A machine of 1.9 t stands on four levelling studs. Its gantries jerk it to and fro all day, and the studs must not work loose in their threads.

Requirements for the locking piece on each stud:
- The stud is M27 x 2 and screws up into a 25 mm steel plate. The piece sits on the stud under that plate.
- The plate's underside is flat for at least 90 mm round the stud.
- At the lowest setting, 45 mm of thread is free below the plate.
- A foot carries 4.7 kN, or 9.3 kN if the machine rocks on two feet. The clamping force must exceed that.
- One fitter locks it, lying beside the machine, with a spanner for 41 mm hexagons and small hand tools. Locking must not turn the stud.
- Oil and floor cleaner may reach it.
- We need 1,200 a year.

A plain jam nut on M27 needs about 0.2 x 20,000 N x 0.027 m = 108 N m for 20 kN of clamping. That is hard to pull lying down, and it tends to turn the stud. So I split the job: the nut is run up by its hexagon, then four M5 screws jack against the plate. At 5 N m each gives about 5 kN, together 20 kN, twice the worst foot load.

The nut is turned from C45 bar and blackened. An 80 mm flange carries the screws on a 66 mm circle, where their heads clear the corners of the 41 mm hexagon by 5 mm. The flange thins toward its rim, but still leaves about 11 mm of thread for each screw. The whole nut is 30 mm high, within the 45 mm of free stud, and threaded right through.

CAD program (OpenSCAD, mm):

```openscad
// Foot lock nut.

$fn = 96;
eps = 0.01;

function ring(count, radius, first = 0) =
    [for (k = [0 : count - 1]) let (a = first + 360 * k / count) radius * [cos(a), sin(a)]];

STUD_D = 27;
FOOT_HEX = 41;
LOCK_D = 80;
LOCK_H = 30;
LOCK_SCREWS = ring(4, 33, 45);

module hexagon(across) {
    circle(r = across / 2 / cos(30), $fn = 6);
}

// Tapped holes, at the major diameter.
module tap(d, points, depth) {
    for (p = points)
        translate([p[0], p[1], -depth - eps])
            cylinder(d = d, h = depth + 2 * eps);
}

r = LOCK_D / 2;

difference() {
    union() {
        rotate_extrude()
            polygon([[0, 0], [r, 0], [r, -7], [26, -LOCK_H / 2], [0, -LOCK_H / 2]]);
        translate([0, 0, -LOCK_H])
            linear_extrude(LOCK_H / 2 + 1)
                hexagon(FOOT_HEX);
    }
    tap(STUD_D, [[0, 0]], LOCK_H);
    tap(5, LOCK_SCREWS, LOCK_H / 2);  // screws that jack against the steel plate above lock the thread
}
```
